Two upright plates stand in the rear of a stair climber, one on each side of the mast's foot. They carry the bar that locks the reclined mast, and an electrical box between them.

Positions are to the rear and up from the mast's pivot shaft:
- Pivot shaft: 24 mm in diameter, with a 32 mm collar on the plate's inner side
- Cross bar, 16 mm: (212, -18)
- Lock bar, M8 bolt in its end: (149.3, 70.3)
- Box, M5 screws: (57, -28) and (193, -28)
- Lock bar load: 1.5 kN on each plate, square to the line from the pivot
- With the mast upright, a 14 mm pin head at (54, 81.5) and a 13 mm screw head at (12.6, 73.5) go in from outside, above the plate.
- A 25 mm shaft behind comes as near as (254, 14).

600 plates a year, used indoors with occasional splashes.

Pivot shaft, cross bar and lock bar make a triangle, so a flat plate carries the lock load mainly in its own plane. In 4 mm S235 the M8 bolt bears with 1,500 / (8 x 4) = 47 MPa, which is low.

The outline follows the neighbours. Near the pivot its top edge stays about 66 mm up, under the two heads that go in from outside. Further back it rises to surround the lock bar. The rear end stops 229 mm behind the pivot, short of the shaft there.

Holes are 24.3 and 16.3 mm for the shaft and cross bar, 9 mm for the M8 bolt and 5.5 mm for the M5 screws. That play lets the frame line up before the bolts are tightened. A window in the middle takes out about 0.2 kg.

Everything is in one plane, so the plate is laser-cut in one pass, without folds, and zinc-plated.

The part in build123d (millimetres):

```python
"""Guide plate. x runs to the rear and y up, from a point 600 mm before the pivot shaft and 112 mm below it."""

from math import acos, cos, radians, sin, tan
from build123d import *

CUT = Mode.SUBTRACT
CLEAR = {3: 3.4, 4: 4.5, 5: 5.5, 6: 6.6, 8: 9, 10: 11}


def polar(radius, angle, centre=(0, 0)):
    return centre[0] + radius * cos(radians(angle)), centre[1] + radius * sin(radians(angle))


NOSE_DOWN = 1.3
PIVOT = (600, 112)
TIE_BAR = (812, 94)
BOX_SCREWS = [(657, 84), (793, 84)]
GUIDE_T = 4
MAST_LEAN, RECLINE = 1.5, 44
LOCK_R = 165
LOCK_ANGLE = 72
LOCK_BAR = polar(LOCK_R, LOCK_ANGLE - MAST_LEAN - NOSE_DOWN - RECLINE, PIVOT)


def profile(*corners):
    """A face from corners (x, y) or (x, y, radius)."""
    points, runs = [Vector(c[0], c[1]) for c in corners], []
    for k, corner in enumerate(corners):
        here, radius = points[k], corner[2] if len(corner) > 2 else 0
        back, on = (points[k - 1] - here).normalized(), (points[(k + 1) % len(points)] - here).normalized()
        half = acos(max(-1, min(1, back.dot(on)))) / 2
        reach = radius / tan(half)
        runs.append([here + back * reach, here + (back + on).normalized() * (radius / sin(half) - radius), here + on * reach] if radius else [here])
    edges = []
    for run, following in zip(runs, runs[1:] + runs[:1]):
        if len(run) > 1:
            edges.append(Edge.make_three_point_arc(*run))
        if (run[-1] - following[0]).length > 1e-6:
            edges.append(Edge.make_line(run[-1], following[0]))
    face = Face(Wire(edges))
    return face if face.normal_at().Z > 0 else -face


def discs(diameter, *centres, mode=Mode.ADD):
    with Locations(*centres):
        Circle(diameter / 2, mode=mode)


def holes(diameter, *centres):
    discs(diameter, *centres, mode=CUT)


with BuildPart() as plate:
    with BuildSketch():
        add(profile((570, 82, 20), (640, 74, 30), (822, 74, 10), (830, 104, 14), (760, 204, 16), (722, 180, 20), (600, 178, 40), (566, 130, 40)))
        add(profile((650, 104, 6), (786, 104, 6), (750, 160, 10), (650, 160, 10)), mode=CUT)
        holes(24.3, PIVOT)
        holes(16.3, TIE_BAR)
        holes(CLEAR[8], LOCK_BAR)
        holes(CLEAR[5], *BOX_SCREWS)
    extrude(amount=GUIDE_T)

result = plate.part
```
